A potentiometer has to follow a servo's output gear with no play at all, or the servo hunts round its target. Design the link between them.

The gear is brass and has a blind pocket from below, 5 x 3.5 mm with 1.1 corner radii. Take the pocket's closed end as zero and measure downward. In that end is a round pit, 3.2 across and 0.5 deep, left free for you. The potentiometer's 3 mm shaft comes up on the same axis. Its end is a flat blade, 1.5 thick, from 2.0 to 4.6. A fixed plastic post begins at 4.7 and must not be touched.

The gear turns 95° each way. The sensor's own torque is tiny, but the shaft may sit slightly off the gear's axis. The gear is fitted from above, so the blade has to find its way in blind. We make 200,000 servos a year.

No play means interference at both ends, yet the blade must slide in by itself and the sensor mustn't be forced sideways. So one end is pressed and the other springs.

The head is 5.08 x 3.58 and 1.2 high, pressed 0.08 oversize into the pocket, with a chamfer to start it. Below it hangs a sleeve 3.0 long, 4.7 by 3.1 mm. It stands free of the pocket by 0.15 at its ends and 0.2 at its sides, so it can give. Its slot is 1.42 wide and springs onto the 1.5 blade. A 0.3 chamfer at the slot's mouth guides the blade in. The sleeve ends at 4.2, 0.5 above the post.

Acetal suits this: it springs back, slides well and moulds accurately. The gate sits in the middle of the head's top, where its mark drops into the pit and the press faces stay clean.

The part in OpenSCAD (millimetres):

```openscad
// Sensor coupler. The head lies above z = 0; the sleeve hangs below, open toward the potentiometer.

$fn = 96;

LEAD_IN = 0.3;
KEY_L = 5;
KEY_W = 3.5;
KEY_R = 1.1;
KEY_PRESS = 0.08;
COUPLER_H = 4.2;
COUPLER_HEAD_H = 1.2;
COUPLER_D = 4.7;
COUPLER_W = 3.1;
BLADE_T = 1.5;
BLADE_GRIP = 0.08;
BLADE_ROOM_D = 3.3;

eps = 0.01;
sleeve_h = COUPLER_H - COUPLER_HEAD_H;

module head() {
    r = KEY_R + KEY_PRESS / 2;
    x = (KEY_L + KEY_PRESS) / 2 - r;
    y = (KEY_W + KEY_PRESS) / 2 - r;
    hull()
        for (sx = [-1, 1], sy = [-1, 1])
            translate([sx * x, sy * y, 0]) {
                cylinder(r = r, h = COUPLER_HEAD_H - LEAD_IN);
                cylinder(r = r - LEAD_IN, h = COUPLER_HEAD_H);
            }
}

module sleeve() {
    translate([0, 0, -sleeve_h])
        linear_extrude(sleeve_h + eps)
            intersection() {
                circle(d = COUPLER_D);
                square([COUPLER_D, COUPLER_W], center = true);
            }
}

// Half section of the blade room, flared at the open end
module room_profile(half) {
    polygon([
        [0, -sleeve_h - eps],
        [half + LEAD_IN + eps, -sleeve_h - eps],
        [half, -sleeve_h + LEAD_IN],
        [half, 0],
        [0, 0]
    ]);
}

module blade_room() {
    intersection() {
        rotate_extrude()
            room_profile(BLADE_ROOM_D / 2);
        rotate([90, 0, 90])
            linear_extrude(2 * BLADE_ROOM_D, center = true)
                for (side = [0, 1])
                    mirror([side, 0])
                        room_profile((BLADE_T - BLADE_GRIP) / 2);
    }
}

difference() {
    union() {
        head();
        sleeve();
    }
    blade_room();
}
```
